A coater's power box stands open on one long side. This part closes it, keeps fingers off mains-voltage parts and lets cooling air through.

- Open side: 308 mm deep (y) and 835 mm high (z), measured from its lower front corner. The part must not stand over these edges.
- Fixing: M5 threads in the earthed box's lips at y = 12 and 296, z = 30, 417.5 and 805.
- Cooling: a fan with a 114 mm opening and a 48 mm hub sits in the opposite wall at y = 213, z = 638. Air must cross the heat sinks of two 10 A thyristor units, centred at z = 465.
- Live boards and heat sinks fill z = 245 to 565. No opening may face them.
- A finger of 12 mm must not enter.
- Indoor laboratory; removed only for service.
- 30 a year.

The box needs a flat lid with air openings far from the fan, so that the air has to pass the heat sinks.

- **Material and process:** 1.5 mm DC01, laser-cut and powder coated. The box's lips hold it at six points, so it needs no bends, and at 30 a year no tool either.
- **Outline:** 304 × 833 mm, which leaves 2 mm at each long edge and 1 mm at top and bottom.
- **Holes:** six of 5.5 mm for the M5 screws.
- **Air:** two columns of eight slots, each 100 × 5 mm, from z = 50 to 148. That is well below the live parts at 245. Their open area is 16 × 495 = 7,900 mm², close to the fan's free ring of 8,400 mm². Air narrows to about 0.6 of a sharp-edged slot, though, so they pass it like 4,700 mm² and do throttle the fan. There is air to spare: two units at 10 A and about 1.2 V give off 24 W, which 20 m³/h carries away with a rise of 4 °C, and that flow needs under 1 Pa at the slots.
- **Safety:** a 5 mm slot stops a 12 mm finger. The 14 mm pitch leaves 9 mm of metal between slots. Powder coat alone would insulate the cover from the box, and a loose live wire could then make it live. So a toothed M5 contact washer goes under one screw head: it bites through the coat to the steel, and the screw leads on to the thread in the earthed lip. The box's designer is asked to keep the lips' threads free of paint, and the washer must go back after each service.

CAD program (CadQuery, mm):

```python
"""Box cover, laid flat: x and y are the box's y and z, from its lower front corner."""

import cadquery as cq

CLEAR = {3: 3.4, 4: 4.5, 5: 5.5, 6: 6.6, 8: 9, 10: 11}
SKIN = 1.5
LOUVRE_W, LOUVRE_PITCH = 5, 14  # width and pitch of the air slots
BOX_D = 308
BOX_H = 835
BOX_COVER_SCREWS = [(y, z) for y in (12, BOX_D - 12) for z in (30, BOX_H / 2, BOX_H - 30)]  # a toothed contact washer under one head earths the cover
BOX_SLOT_L, BOX_SLOT_Z, BOX_SLOTS = 100, 50, 8
FIRING_AT = ((87, 315), (221, 315))


def column(x, y, pitch, count):
    return [(x, y + pitch * k) for k in range(count)]


result = (
    cq.Workplane("XY")
    .moveTo(BOX_D / 2, BOX_H / 2)
    .rect(BOX_D - 4, BOX_H - 2)
    .extrude(SKIN)
    .edges("|Z")
    .fillet(3)
    .pushPoints(BOX_COVER_SCREWS)
    .circle(CLEAR[5] / 2)
    .cutBlind(SKIN)
    .pushPoints([at for y, _ in FIRING_AT for at in column(y, BOX_SLOT_Z, LOUVRE_PITCH, BOX_SLOTS)])
    .slot2D(BOX_SLOT_L, LOUVRE_W)
    .cutBlind(SKIN)
)
```
